- Back wall of an autoclave door. It shields the plastic front cover from a disc at 134 °C and carries that cover.
- Datum: x from the machine's middle, y forward from its front plate, z from the door's mid-height.
- Disc: 430 mm across, centred at x -77, front at y 45.
- Beams: four, with rear edges at y 48 and centres at z ±109 and ±143. M4 points at x -272 and 118.
- Blocks from beams to disc: 30 wide, 22 high, at x -202 and 48, z ±126.
- Cover: M4 bosses ending at y 76, x -280 and 180, z ±231. Its hollow is 492 mm high there.
- Lock hooks: 20 mm thick, at z ±126. They enter from behind and swing sideways between x 160 and 217.
- Hinge lugs reach x -322 at y 46.
- A door switch presses at x 120, z -180.
- Wiped with detergent; 600 a year.

Between disc and beams there are only 3 mm. A 2 mm sheet, lying on the beams' rear edges, leaves 1 mm of air to the hot disc. I chose 304, laser-cut and folded, because it is in view when the door is open and gets wiped.

- **Steps:** the cover's bosses end 28 mm further forward than the beams' edges. Top and bottom are therefore folded forward to meet them. The sheet is 490 mm high and fits inside the cover with 1 mm at each end.
- **Openings:** the blocks pass through four windows with 1 mm all round. Two slots, 28 mm high, run out through the right edge, so the hooks can enter and swing with 4 mm above and below.
- **Left edge:** it stops at x -312, about 10 mm from the hinge lugs.
- **Switch:** it presses 37 mm from one of the eight beam screws, where the sheet gives little.

Rims are broken 0.3 mm for hands.

CAD program (build123d, mm):

```python
"""Door liner. Here y runs backward from the front plate, so what lies forward is negative, and the door's mid-height is at z = 290 (MID)."""

from itertools import pairwise
from math import copysign
from build123d import *

BOTTOM = 40
TOP = 540
MID = (BOTTOM + TOP) / 2
SHEET = 2
EDGE_BREAK = 0.3
XC = -77
RIM_Y = -20
DISC_Y = RIM_Y - 3
DISC_T = 22
DISC_BACK = DISC_Y - DISC_T
LINER_Y, LINER_T, LINER_X, LINER_STEP, LINER_FRONT = DISC_BACK - 1, SHEET, (-312, 212), 214, -76
BEAM_T = 12
BEAM_GAP = 22
LUG_T = 20
LEVELS = (MID - 126, MID + 126)
CHEEKS = [z + dz for z in LEVELS for dz in (-BEAM_GAP / 2 - BEAM_T, BEAM_GAP / 2)]
BLOCK, BLOCKS = 30, [(XC + dx, z) for z in LEVELS for dx in (-125, 125)]
LINER_SCREWS = (XC - 195, XC + 195)
CATCH = (152, -62)
X, Y, Z = Vector(1, 0, 0), Vector(0, 1, 0), Vector(0, 0, 1)
CUT = Mode.SUBTRACT
UP = (Align.CENTER, Align.CENTER, Align.MIN)


def seat(at, way, x=None):
    return Plane(at, x_dir=x, z_dir=way).location


DOOR_BOSSES = [(x, LINER_FRONT, MID + dz) for x in (-280, 180) for dz in (-231, 231)]
BEAM_SCREWS = [(x, LINER_Y, z + BEAM_T / 2) for x in LINER_SCREWS for z in CHEEKS]


def across(axis, at):
    return Plane.YZ.offset(at) if axis == X else Plane.XZ.offset(-at) if axis == Y else Plane.XY.offset(at)


def outline(points, plane=Plane.XY):
    """A polygon; a third number rounds that corner."""
    with BuildSketch(plane) as s:
        Polygon(*[p[:2] for p in points], align=None)
        for u, v, r in (p for p in points if len(p) > 2 and p[2]):
            fillet(s.vertices().sort_by_distance((u, v, 0))[0], r)
    return s.sketch


def plate(axis, points, span, mode=Mode.ADD):
    extrude(outline(points, across(axis, span[0])), span[1] - span[0], dir=axis, mode=mode)


def oblong(u, v, w, h, r=0):
    return [(u + a * w / 2, v + b * h / 2, r) for a, b in ((-1, -1), (1, -1), (1, 1), (-1, 1))]


def rods(places, way, d, length, mode=Mode.ADD, end=None):
    with Locations(*[seat(p, way) for p in places]):
        Cone(d / 2, end / 2, length, align=UP, mode=mode) if end else Cylinder(d / 2, length, align=UP, mode=mode)


def holes(places, way, d, depth, end=None):
    rods(places, way, d, depth, CUT, end)


def folded(axis, line, t, span, r=None):
    """Sheet of thickness t on the left of a line, with square bends of inside radius r."""
    line, r = [Vector(p) for p in line], r or t
    left = [Z.cross(b - a).normalized() * t for a, b in pairwise(line)]
    turns = [0, *(copysign(1, a.cross(b).Z) for a, b in pairwise(left)), 0]
    far = [p + s for p, s in zip(line, [left[0], *(a + b for a, b in pairwise(left)), left[-1]])]
    sides = [[(p.X, p.Y, abs(k) * (r + t * (k == outer))) for p, k in zip(side, turns)] for side, outer in ((line, 1), (far, -1))]
    plate(axis, sides[0] + sides[1][::-1], span)


def break_edges(part, t):
    """Chamfers the cut edges of a sheet on both sides."""
    cut = part.faces().filter_by(lambda f: any(abs(e.length - t) < 0.001 for e in f.edges().filter_by(GeomType.LINE)))
    skin = (part.faces() - cut).edges()
    chamfer([e for e in cut.edges() if e in skin], EDGE_BREAK)


deburred = True

half, right = TOP - MID - 5, LINER_X[1]
side = [(LINER_FRONT + LINER_T, half), (LINER_FRONT + LINER_T, LINER_STEP), (LINER_Y, LINER_STEP)]
with BuildPart() as p:
    folded(X, [(y, MID - z) for y, z in side] + [(y, MID + z) for y, z in side[::-1]], LINER_T, LINER_X)
    for z in LEVELS:
        plate(Y, oblong(right, z, 2 * (right - CATCH[0] + 24), LUG_T + 8, 3), (LINER_Y - LINER_T, LINER_Y), CUT)
    if deburred:
        break_edges(p.part, LINER_T)
    for x, z in BLOCKS:
        plate(Y, oblong(x, z, BLOCK + 2, BEAM_GAP + 2, 1), (LINER_Y - LINER_T, LINER_Y), CUT)
    holes(BEAM_SCREWS, -Y, 5, LINER_T)
    holes(DOOR_BOSSES, Y, 5.5, LINER_T)

result = p.part
```
